A hobby servo that bends a robot joint needs a plate to hold it square to the joint axis. With the axis as datum, y toward the module's end plate and z up, that end plate's inner face is at y = 34, from z = -33.5 to 18.5, with notches for locating tabs 3 mm thick and 6 mm wide at z = 9 and -24; the tabs must stay under 3 mm long. The servo's case is 40.4 × 19.8 mm with the shaft 10.1 mm from one end, and that end points up and away from the end plate at 45 degrees. Its lug holes are on 49 × 10 mm, centred on the case. An arm 12 mm in front of the lug seat blocks removal along the axis, so the servo must leave sideways, down and away from the end plate. Stall torque is 0.4 N m, a lug screw may take a 10 N knock, nothing may go below z = -33.5, and 100 are made yearly.

Because the servo has to leave sideways, its opening is a notch and not a window. That leaves a finger past the shaft end, and the finger's neck governs the shape.

The plate is 3 mm acrylic, laser-cut in one set-up and cemented along its 52 mm root, with two tabs 2.8 mm long. The notch gives the case 0.3 mm on its three closed sides, and its mouth is chamfered 0.5 mm.

The top edge rises from z = 18.5 at the root to 20 at the tip, which makes the neck 5.5 mm wide; a level edge would leave about 4.6 mm. Two diagonal lug screws, 50 mm apart, carry 0.4 / 0.050 = 8 N each at stall, about 3 MPa in the neck. The knock is worse: 10 N at 13.6 mm over a 5.5 × 3 mm section gives 16 MPa in bending, and some twist adds to it. The notch corners therefore have a 1.5 mm radius. All four lug holes are cut, at 3.2 mm, so either diagonal can be used.

The part in build123d (millimetres):

```python
"""Servo plate, drawn flat: x is the brief's y, toward the end plate, and y is the brief's z, up.

The origin is on the joint axis, and the servo's lugs bear on the face at z = 3.
"""

from build123d import *

SIDE = 52
SHEET = 3
AXIS_LOW = 33.5  # from the axis down to the end plate's lower edge
AXIS_HIGH = SIDE - AXIS_LOW
REACH = 34  # axis to the inner face of each end plate
M3_HOLE = 3.2
TAB_W = 6
TAB_PITCH = 33
TAB_L, TAB_LEAD_IN = SHEET - 0.2, 0.4  # they end just short of the end plate's outer face
TIP_Y, TIP_Z = -18, 20  # free corner of the servo plate
FINGER_EDGE = 8.5  # the servo plate ends this far beside the servo's middle line
NOTCH_PLAY, NOTCH_R, NOTCH_LEAD_IN = 0.3, 1.5, 0.5  # round corners keep the finger's neck from cracking
SLANT = 135  # degrees from +x to the servo's shaft end
CASE_L = 40.4
CASE_W = 19.8
CASE_NEAR = 10.1  # shaft to the nearer end
CASE_MID = CASE_NEAR - CASE_L / 2
LUG_PITCH = 49
LUG_ROWS = 10
P = 2.54


def grid(columns, rows=1, across=P, up=P):
    """Centred places for tabs or holes, column by column."""
    return [((i - (columns - 1) / 2) * across, (j - (rows - 1) / 2) * up) for i in range(columns) for j in range(rows)]


TABS = grid(1, 2, up=TAB_PITCH)  # from the middle of an end plate's edge
LUG_HOLES = [(CASE_MID + x, y) for x, y in grid(2, 2, LUG_PITCH, LUG_ROWS)]


def root_tabs(side):
    """The tabs on a plate's root, which lies at x = side * REACH."""
    with BuildSketch() as tabs:
        with Locations(*[(side * (REACH + TAB_L / 2), SIDE / 2 - AXIS_LOW + y) for _, y in TABS]):
            Rectangle(TAB_L, TAB_W)
        chamfer(tabs.vertices().group_by(Axis.X)[-1 if side > 0 else 0], TAB_LEAD_IN)
    return tabs.sketch


notch, notch_l = Rot(0, 0, SLANT) * Pos(CASE_MID, 0), CASE_L + 2 * NOTCH_PLAY
with BuildPart() as plate:
    with BuildSketch() as outline:
        Polygon((REACH, -AXIS_LOW), (REACH, AXIS_HIGH), (TIP_Y, TIP_Z), (TIP_Y, -AXIS_LOW), align=None)
        with Locations(notch):  # the notch is open, so the servo slides in from the side
            RectangleRounded(notch_l, CASE_W + 2 * NOTCH_PLAY, NOTCH_R, mode=Mode.SUBTRACT)
            with Locations((0, FINGER_EDGE + SIDE)):
                Rectangle(2 * SIDE, 2 * SIDE, mode=Mode.SUBTRACT)
        mouth = [(notch * Pos(x, FINGER_EDGE)).position for x, _ in grid(2, across=notch_l)]
        chamfer([outline.vertices().sort_by_distance(corner)[0] for corner in mouth], NOTCH_LEAD_IN)
        add(root_tabs(1))
    extrude(amount=SHEET)
    with Locations(*[Rot(0, 0, SLANT) * Pos(x, y) for x, y in LUG_HOLES]):
        Hole(M3_HOLE / 2)

result = plate.part
```
